- Job: turn an absolute encoder from the steering ring gear of a pallet truck, so that the controller knows the wheel's angle.
- Ring gear: module 3, 85 teeth, 20°, 25 mm wide, teeth thinned by 0.12 mm, 153 mm from the encoder's axis. Datum: its top face, up positive.
- The encoder stands on a plate whose underside is at +11. Its shaft, 9.98 mm in diameter, ends at −15. A flat 4 mm from the axis runs from −2 to +6.
- The gear must not slip on the shaft, and must come off with a hand key when an encoder is changed.
- Load: only the drag of the encoder's bearings, at up to 75 rpm, in both directions.
- Indoors, lightly greased; 100 needed a year.

Since it drives nothing but an encoder, plain C45 is enough, and it stays unhardened: turned from bar, hobbed, tapped and blackened.

The centre distance fixes 17 teeth. They are 12 mm wide and run from −17 to −5, well inside the ring gear's face, so a small error in height does not matter.

The fixing sits above the teeth, in a hub 28 mm across and 14 long. It ends at +9, 2 mm below the plate. The hub's rim stays 8.5 mm outside the ring gear's tips, so it can stand beside them.

An M5 set screw enters the hub at +2, the middle of the shaft's flat. It has 9 mm of wall to hold its thread. Against the flat it locks by shape as well as friction, and it comes out with one hexagon key.

The model, in CadQuery:

```python
"""Feedback pinion. z is 0 at the underside of the teeth, 17 mm below the ring gear's top face, and points up."""

from math import acos, cos, degrees, hypot, radians, sin, tan
import cadquery as cq

MODULE = 3
PINION_TEETH = 17
BACKLASH = 0.12
ROOT_RADIUS = 0.4 * MODULE
FEEDBACK_W, FEEDBACK_HUB, FEEDBACK_BORE, FEEDBACK_FLAT = 12, 14, 10, 4


def polar(radius, angle):
    return (radius * cos(radians(angle)), radius * sin(radians(angle)))


FEEDBACK_SCREW = (FEEDBACK_FLAT + 10, 0, FEEDBACK_W + FEEDBACK_HUB / 2)


def gear(teeth, width):
    """Involute teeth, 20 degrees, with one tooth on +x."""
    pitch_r, involute = MODULE * teeth / 2, lambda a: degrees(tan(a) - a)
    base_r, root_r, tip_r = pitch_r * cos(radians(20)), pitch_r - 1.25 * MODULE, pitch_r + MODULE
    half = lambda r: 90 / teeth - degrees(BACKLASH / 2 / pitch_r) + involute(radians(20)) - involute(acos(min(base_r / r, 1)))
    radii = [max(base_r, root_r) + (tip_r - max(base_r, root_r)) * (k / 4) ** 1.4 for k in range(5)]
    outline = cq.Workplane("XY").moveTo(*polar(root_r, -half(root_r)))
    for turn in (k * 360 / teeth for k in range(teeth)):
        if base_r > root_r:
            outline = outline.lineTo(*polar(base_r, turn - half(base_r)))
        outline = (
            outline.spline([polar(r, turn - half(r)) for r in radii])
            .threePointArc(polar(tip_r, turn), polar(tip_r, turn + half(tip_r)))
            .spline([polar(r, turn + half(r)) for r in reversed(radii)])
        )
        if base_r > root_r:
            outline = outline.lineTo(*polar(root_r, turn + half(root_r)))
        outline = outline.threePointArc(
            polar(root_r, turn + 180 / teeth), polar(root_r, turn + 360 / teeth - half(root_r))
        )
    return (
        outline.close()
        .extrude(width)
        .edges("|Z")
        .filter(lambda e: hypot(e.Center().x, e.Center().y) < root_r + 0.01)
        .fillet(ROOT_RADIUS)
    )


hub = cq.Workplane("XY", origin=(0, 0, FEEDBACK_W)).circle((FEEDBACK_BORE + 18) / 2).extrude(FEEDBACK_HUB)
bore = cq.Workplane("XY").circle(FEEDBACK_BORE / 2).extrude(FEEDBACK_W + FEEDBACK_HUB)
screw = cq.Workplane("YZ", origin=FEEDBACK_SCREW).circle(5 / 2).extrude(-11)

result = gear(PINION_TEETH, FEEDBACK_W).union(hub).cut(bore).cut(screw)
```
